Under the plywood centre ring of a small quadcopter hangs its battery, and this part locates it and takes hard landings. Heights are from the ring's top face; its underside is at -2. The cell measures 43.6 by 26.4 by 9.6 mm, long side on x, with its top at -4.1, and must drop out downward for charging. Two elastic bands, 1.2 mm thick when stretched, hold it up near x ±18. A foam pad of 24 by 14 mm sits between ring and cell.

From the case above come two 4 mm pegs at x ±17, down to -3.2, and two hooks 8 mm wide at y ±15, which catch at -9.2. The cell's two 1.4 mm leads leave at one end. The craft's feet stand at -21, and this part should touch only in a hard landing, up to 40 N. In a crash the cell pushes sideways with 18 N. 3,000 a year are needed, from moulds that open straight.

The cell has to leave downward, so this is an open frame: 1.2 mm walls round it with 0.5 mm of play, from the ring down to a rim at -9. A window in its top lets the foam reach the cell, and two holes fit over the pegs. The rim's long sides are the edges that the hooks catch. ABS suits the snap and the knocks.

Four legs run down to -20.5, half a millimetre short of the ground, so only a hard landing reaches them. They stand beside the cell's long sides and pass the load up into the ring. Each tapers from 3.7 mm to 1.8 at the foot. If one leg takes all 40 N, that is 40/(1.8 x 1.8) = 12 MPa just above its rounded end.

Each leg also carries a horn for a band, so the bands need no further parts. Both end walls have a notch for the leads, so the cell fits either way round. Walls and legs draft from the rim, where the mould parts.

The part in build123d (millimetres):

```python
"""Battery cradle."""

import math
from build123d import *

PLY = 2  # the ring's thickness; the cradle's top lies against its underside
CELL = (43.6, 26.4, 9.6)
CELL_PAD_R = 2
CRADLE_WALL, CRADLE_PLAY, CRADLE_R, CRADLE_RIM = 1.2, 0.5, 1, -9
CRADLE_WINDOW, LEAD_NOTCH = (26, 24.6), (14, 3.5)  # round the pad; in the end walls, for the cell's leads
LEG_X, LEG_T, LEG_WIDE = 18, 2.2, (3.7, 1.8)  # wide at the rim and at the foot
CRADLE_DEEP = 20.5  # half a millimetre short of the craft's feet: only a hard landing bottoms here
HORN_Z, HORN_ROOT, HORN_OUT = -7.4, 16.7, 18.9  # the hooks for the straps
STRAP_D = 1.2  # a 1.5 cord, stretched by half
ROOT_R = 0.25
DRAFT = 1
PILOT_X = 17
PILOT_D = 4
CRADLE_IN = CELL[1] / 2 + CRADLE_PLAY


def tan(degrees):
    return math.tan(math.radians(degrees))


def corners(sketch, *places):
    """The corners of a sketch that lie nearest to these places."""
    return [sketch.vertices().sort_by_distance((*p, 0))[0] for p in places]


def tapered(top, bottom, wide_at_top, wide_at_bottom):
    """A trapezium about the upright axis."""
    return [(-wide_at_bottom / 2, bottom), (wide_at_bottom / 2, bottom), (wide_at_top / 2, top), (-wide_at_top / 2, top)]


def lead_notches():
    """The notches in the cradle's end walls."""
    wide, high = LEAD_NOTCH
    with BuildPart() as notches:
        with BuildSketch(Plane.YZ):
            Polygon(*tapered(CRADLE_RIM + high, CRADLE_RIM, wide - high, wide), align=None)
        extrude(amount=CELL[0], both=True)
    return notches.part


long, wide, high = CELL[0] + 2 * CRADLE_PLAY, 2 * CRADLE_IN, -PLY - CRADLE_RIM
wall, lean, notches = CRADLE_IN + CRADLE_WALL / 2, LEG_T * tan(DRAFT), lead_notches()
with BuildPart() as leg:
    with BuildSketch(Plane.YZ):  # horn for a strap
        Polygon((wall, CRADLE_RIM), (HORN_OUT, CRADLE_RIM), (HORN_OUT - 0.1, HORN_Z + STRAP_D), (HORN_OUT - 0.8, HORN_Z + STRAP_D),
                (HORN_ROOT + STRAP_D, HORN_Z), (HORN_ROOT, HORN_Z), (HORN_ROOT - lean, HORN_Z + STRAP_D), (wall, -PLY - CRADLE_WALL), align=None)
    extrude(amount=LEG_T, both=True)
    with BuildSketch(Plane.YZ) as shank:
        foot = [(CRADLE_IN + 0.2, -CRADLE_DEEP), (CRADLE_IN + 0.2 + LEG_WIDE[1], -CRADLE_DEEP)]
        Polygon((CRADLE_IN, CRADLE_RIM), *foot, (CRADLE_IN + LEG_WIDE[0], CRADLE_RIM), align=None)
        fillet(corners(shank, *foot), 0.6)
    extrude(amount=LEG_T, both=True)
    with BuildSketch(Plane.XZ):  # draft, both ways from the rim
        Polygon(*tapered(-PLY, CRADLE_RIM, LEG_T - 2 * high * tan(DRAFT), LEG_T), align=None)
        Polygon(*tapered(CRADLE_RIM, -CRADLE_DEEP, LEG_T, LEG_T - 2 * (CRADLE_DEEP + CRADLE_RIM) * tan(DRAFT)), align=None)
    extrude(amount=wide, both=True, mode=Mode.INTERSECT)
    mirror(about=Plane.XZ)
with BuildPart() as cradle:
    with BuildSketch(Plane.XY.offset(CRADLE_RIM)):
        RectangleRounded(long + 2 * CRADLE_WALL, wide + 2 * CRADLE_WALL, CRADLE_R + CRADLE_WALL)
    extrude(amount=high, taper=DRAFT)
    fillet(cradle.edges().group_by(Axis.Z)[-1], CRADLE_WALL)
    with BuildSketch(Plane.XY.offset(CRADLE_RIM)):
        RectangleRounded(long, wide, CRADLE_R)
    extrude(amount=high - CRADLE_WALL, taper=DRAFT, mode=Mode.SUBTRACT)
    fillet(cradle.edges(Select.LAST).group_by(Axis.Z)[-1], ROOT_R)
    with BuildSketch(Plane.XY.offset(-PLY)):
        RectangleRounded(*CRADLE_WINDOW, CELL_PAD_R)
        with PolarLocations(PILOT_X, 2):
            Circle(PILOT_D / 2 + 0.1)
    extrude(amount=-CRADLE_WALL, mode=Mode.SUBTRACT)
    add(notches, mode=Mode.SUBTRACT)
    with GridLocations(2 * LEG_X, 0, 2, 1):
        add(leg.part)

result = cradle.part
```
